- Closes the outer side of a pool robot's track drive. It keeps two guide wheels on their posts, carries the drive pulley's outer end, and stops the track from jumping teeth.
- Datum: the pulley's axis and the posts' end plane; inward is toward the robot.
- Posts: 11 mm, at ±59 mm along the robot, each with a hole for a 4.2 mm screw. One has a round nest of 7.15 mm, the other a nest 1.5 mm longer than wide, both 2.5 mm deep.
- Guide wheels: 52 mm across, outer faces 0.5 mm inward.
- Pulley hub: 16 mm, reaching 7 mm outward.
- Track over the pulley: 20 mm wide, from 0.8 mm inward; its lugs sweep a radius of 31.8 mm.
- Stalled drive: 120 N on the hub, and 49 N lifting the track's teeth.
- Pool water; 40,000 needed each year.

The three jobs sit in one row, so a single plate does them all. It is moulded in polycarbonate, which is tough enough for the hood's thin free edge.

The plate is 2.7 mm thick and wide enough to cover both guide wheels. The hub's 120 N pulls in the plate's own plane, where its width carries it at about 3 MPa. Two ribs, 4 mm high, run between the screws and stiffen it against bowing outward. A boss in the middle lengthens the hub's bearing to 7.2 mm, with about 0.5 mm of play for wet running.

Over the pulley stands a hood, 2.5 mm thick and 124° round. Its inside radius is 32.4 mm, 0.6 mm clear of the lugs. The track's teeth are 3 mm high, so they can't climb out under it. It reaches 18.8 mm inward, over nearly the whole track.

A round spigot fixes the plate on one post. The other spigot is oblong and has 0.5 mm of room each way, so shrinkage over 118 mm can't strain the posts.

The model, in CadQuery:

```python
"""Retainer.

x runs along the robot, y is up and z points outward. The pulley's axis is x = y = 0; z counts from the robot's middle,
so that the posts' end plane lies at z = 192.8.
"""

import cadquery as cq
from math import cos, pi, radians, sin, tan

DRAFT = 1.0
RIB_DRAFT = 0.6
ROOT_R = 1.2
RIB_R = 0.8
ST42 = dict(d=4.2, head=8.0, high=3.5, pilot=3.3, clear=4.6, boss=8.4)
ROLLER_X, ROLLER_Z = 170, 38.6
TOOTH = 2 * ROLLER_X / 32  # pitch of the track's inner teeth; a lug stands on every second one
WHEEL_TEETH = 18
PULLEY_TEETH = 14
WHEEL_R, PULLEY_R = (teeth * TOOTH / (2 * pi) for teeth in (WHEEL_TEETH, PULLEY_TEETH))
TRACK_Y = 172
TRACK_W = 20
LUG_REACH = ROLLER_Z - WHEEL_R  # from the pitch line
GUIDE_X, GUIDE_R = 59, 26  # they wrap the track round six of the pulley's teeth
HOOD_R, HOOD_T, HOOD_ARC = PULLEY_R + LUG_REACH + 0.6, 2.5, 124  # over the pulley, so that no tooth can climb out
WHEEL_OUT = TRACK_Y + TRACK_W + 0.3
PLAY = 0.3
PLATE_Y, PLATE_T = WHEEL_OUT + 0.5, 2.7  # the posts' end plane, on which the plate lies, and the plate's thickness
RETAINER_SPIGOT = (7, 2.3)
RETAINER_SLOT = 0.5
PULLEY_HUB = 16


def lean(height, angle=DRAFT):
    """How far a drafted wall leans over that height."""
    return abs(height) * tan(radians(angle))


def peg(d, root, tip, draft=RIB_DRAFT):
    """A round boss, or the core pin of a hole: d across at the tip, wider toward the root."""
    way = cq.Vector(0, 0, 1 if tip > root else -1)
    cone = cq.Solid.makeCone(d / 2 + lean(tip - root, draft), d / 2, abs(tip - root), cq.Vector(0, 0, root), way)
    return cq.Workplane(obj=cone)


def lead_in(d, face, way, size=0.5):
    """The chamfer at the mouth of a bore that runs from that face up (1) or down (-1)."""
    cone = cq.Solid.makeCone(d / 2 + size, d / 2 - size, 2 * size, cq.Vector(0, 0, face), cq.Vector(0, 0, way))
    return cq.Workplane(obj=cone)


def level(part, z):
    """The largest of the flat faces at that height."""
    faces = part.faces("|Z").vals()
    return max((face for face in faces if abs(face.Center().z - z) < 0.01), key=lambda face: face.Area())


def roots(face):
    """The edges round all that stands on a face."""
    return [edge for wire in face.innerWires() for edge in wire.Edges()]


def round_and_slot(d, longer, z):
    """A circle at one guide wheel's post, and a slot at the other's."""
    return (
        cq.Workplane("XY", origin=(0, 0, z))
        .moveTo(GUIDE_X, 0)
        .circle(d / 2)
        .moveTo(-GUIDE_X, 0)
        .slot2D(longer + d, d)
    )


def make_retainer():
    """Keeps the guide wheels on their posts and the track down in the pulley's teeth, and bears the pulley's outer end."""
    top, (spigot, deep) = PLATE_Y + PLATE_T, RETAINER_SPIGOT
    hood_end = TRACK_Y + 2
    fan_x, fan_y = 60 * sin(radians(HOOD_ARC / 2)), 60 * cos(radians(HOOD_ARC / 2))
    fan = (
        cq.Workplane("XY", origin=(0, 0, PLATE_Y))
        .polyline([(0, 0), (fan_x, fan_y), (fan_x, 60), (-fan_x, 60), (-fan_x, fan_y)])
        .close()
        .offset2D(lean(PLATE_Y - hood_end), "intersection")
        .extrude(hood_end - PLATE_Y, taper=DRAFT)
    )
    hood = (
        peg(2 * (HOOD_R + HOOD_T), PLATE_Y, hood_end)
        .cut(peg(2 * HOOD_R, hood_end, PLATE_Y))
        .intersect(fan)
    )
    ribs = (
        cq.Workplane("XY", origin=(0, 0, top))
        .pushPoints([(0, 10.3), (0, -10.3)])
        .rect(2 * GUIDE_X + 2 * lean(4), 1.4 + 2 * lean(4))
        .extrude(4, taper=DRAFT)
    )
    plate = cq.Workplane("XY", origin=(0, 0, PLATE_Y))
    retainer = (
        plate.slot2D(2 * GUIDE_X + 2 * GUIDE_R + 4, 2 * GUIDE_R + 4)
        .extrude(PLATE_T)
        .union(cq.Workplane("XY", origin=(0, 0, PLATE_Y)).circle(HOOD_R + HOOD_T + 2).extrude(PLATE_T))
        .union(hood)
        .union(peg(PULLEY_HUB + 5.5, top, top + 4.5))
        .union(ribs)
    )
    retainer = retainer.newObject(roots(level(retainer, PLATE_Y))).fillet(ROOT_R)
    retainer = retainer.newObject(roots(level(retainer, top))).fillet(RIB_R)
    return (
        retainer.union(round_and_slot(spigot, RETAINER_SLOT, PLATE_Y).extrude(-deep))
        .cut(peg(PULLEY_HUB + PLAY + 0.2, top + 4.5, PLATE_Y))
        .cut(lead_in(PULLEY_HUB + PLAY, PLATE_Y, 1))
        .cut(round_and_slot(ST42["clear"], RETAINER_SLOT, top).extrude(-PLATE_T - deep))
    )


result = make_retainer()
```
